- Lets a key's cam draw a lock's latch, but only when the deadbolt is in.
- Datum: its 5 mm pivot on the bolt; x away from the forend, y up, z from the case's room face.
- Room: z 4.94 to 8.85, between a bed plate and the bolt's plate. Below y −19 it may reach z 20.
- Fixed posts cross this room. Bolt in: 8.4 mm collars at (9, 8) and (9, 30.5), and a 6 mm pillar at (−5, −34). Bolt out: each is 18 farther in x.
- Bolt in: cam axis at (9, −16.5). Two 5 mm fingers on a 14.5 crank, one up to z 12.7, one from z 13.3, rest pointing down. Either must push the lever toward the forend.
- Bolt out: the cam axis is at (27, −16.5), and the fingers must pass freely.
- Latch lug: edge at x 8.7, y 55.4–57.6, to be pushed 13 mm.
- Stops on the bolt: 5.2 mm heads at (−7.8, ±13), z 7.2–8.85.
- A return spring hooks in near the pivot.
- Finger force: up to 180 N with a forced key. 60,000 a year.

The lever works in a thin layer, yet both fingers must reach it. So it is a flat S355 stamping, 2.28 thick, with a foot folded up to z 16.9, where it overlaps the farther finger by 3.6.

The foot is 7.9 wide. At rest it is 0.6 from the waiting finger; with the bolt out, the lever stays 3.4 outside the fingers' circle. Its bend has a 4 mm inner radius and lies across the rolling direction, against cracking.

The upper arm bows toward the forend, to clear the post collars as it swings, then leans away from it to a round nose that meets the lug. About 13° of swing gives the 13 mm. The back edge rests on the upper stop, and the lower stop ends the swing at 14.5°.

The pivot hole is 5.3, and a 2.4 hole takes the spring's hook. With 180 N at the foot, stress in the arm is estimated at 320 MPa against a yield of 355, so a forced key needs a test.

The part in CadQuery (millimetres):

```python
"""Transfer lever at rest, drawn about its pivot; z = 0 is its underside, 6.42 from the case's room face."""

import math

import cadquery as cq

BOLT_Y = 40
PLAY = 0.15
RIVET_D = 5
RIVET_HEAD = 5.2
RIVET_X = 10.2
HEAD_RIVETS = [(RIVET_X, BOLT_Y + side * 13) for side in (-1, 1)]  # the two stops, in the same frame as PIVOT
LEVER_T, LEVER_W, LEVER_LEAN, LEVER_TIP = 2.28, 5.5, 16, (7, 62)
PIVOT, LEVER_R, LEVER_KNEE, LEVER_NECK, LEVER_NOSE, LEVER_SWING = (18, BOLT_Y), 4, (-9.4, 36), 14, 4.2, 14.5
LEVER_BACK = RIVET_X + RIVET_HEAD / 2 - PIVOT[0]


def turn(x, y, angle):
    """A point turned about the origin."""
    a = math.radians(angle)
    return x * math.cos(a) - y * math.sin(a), x * math.sin(a) + y * math.cos(a)


FOOT_LEFT = turn(HEAD_RIVETS[0][0] - PIVOT[0], HEAD_RIVETS[0][1] - PIVOT[1], LEVER_SWING)[0] + RIVET_HEAD / 2
FOOT_W, FOOT_Y, FOOT_H = 7.9, -29.7, 10.5  # with the latch drawn, the foot still stands well inside the finger's circle
FOOT_X = (FOOT_LEFT, FOOT_LEFT + FOOT_W)
RETURN_WIRE = 0.7
RETURN_R = 4.1
RETURN_LEG = 7
HOOK_HOLE = 2.4
HOOK_OFFSET = RETURN_R - (HOOK_HOLE - RETURN_WIRE) / 2  # each hook bears on the outer side of its hole
LEVER_EYE = (HOOK_OFFSET, -RETURN_LEG)


def lever_tip(across, down):
    """A corner of the lever's leaning end."""
    x, y = turn(across * LEVER_W / 2, -down, -LEVER_LEAN)
    return x + LEVER_TIP[0], y + LEVER_TIP[1]


LEVER_OUTLINE = [  # its round nose meets the stem's lug squarely; below its tip
    (FOOT_X[0], FOOT_Y + LEVER_R + LEVER_T, 0), (FOOT_X[1], FOOT_Y + LEVER_R + LEVER_T, 0), (7.2, -5, 20), (5.2, 2, 6), (1.6, 8, 8), (1.6, 18, 10),
    (LEVER_KNEE[0] + LEVER_W, LEVER_KNEE[1] - 8, 10), (LEVER_KNEE[0] + LEVER_W, LEVER_KNEE[1] - 1, 6), (*lever_tip(1, LEVER_NECK + 1), 10),
    (*lever_tip(1, 0), LEVER_NOSE), (*lever_tip(-1, 0), 1.2), (*lever_tip(-1, LEVER_NECK), 6), (LEVER_KNEE[0], LEVER_KNEE[1] + 1, 10),
    (LEVER_KNEE[0], LEVER_KNEE[1] - 8, 10), (LEVER_BACK, 16, 10), (LEVER_BACK, -3, 6), (FOOT_X[0], -9.5, 6)]


def outline(corners):
    """A sketch from corners (x, y, radius)."""
    points = [(x, y) for x, y, _ in corners]
    shape = cq.Sketch().polygon(points + points[:1])
    for x, y, radius in corners:
        if radius:
            shape = shape.reset().vertices(cq.selectors.NearestToPointSelector((x, y, 0))).fillet(radius)
    return shape.reset()


profile = (
    outline(LEVER_OUTLINE)
    .circle(RIVET_D / 2 + PLAY, mode="s")
    .push([LEVER_EYE])
    .circle(HOOK_HOLE / 2, mode="s")
    .reset()
)
lever = cq.Workplane("XY").placeSketch(profile).extrude(LEVER_T)

# the foot reaches into the paths of both cams
bend = LEVER_R + LEVER_T
foot = (
    cq.Workplane("YZ", origin=(FOOT_X[0], 0, 0))
    .moveTo(FOOT_Y + bend + 1, 0)
    .lineTo(FOOT_Y + bend, 0)
    .tangentArcPoint((FOOT_Y, bend), relative=False)
    .lineTo(FOOT_Y, FOOT_H)
    .lineTo(FOOT_Y + LEVER_T, FOOT_H)
    .lineTo(FOOT_Y + LEVER_T, bend)
    .tangentArcPoint((FOOT_Y + bend, LEVER_T), relative=False)
    .lineTo(FOOT_Y + bend + 1, LEVER_T)
    .close()
    .extrude(FOOT_W)
)

result = lever.union(foot)
```
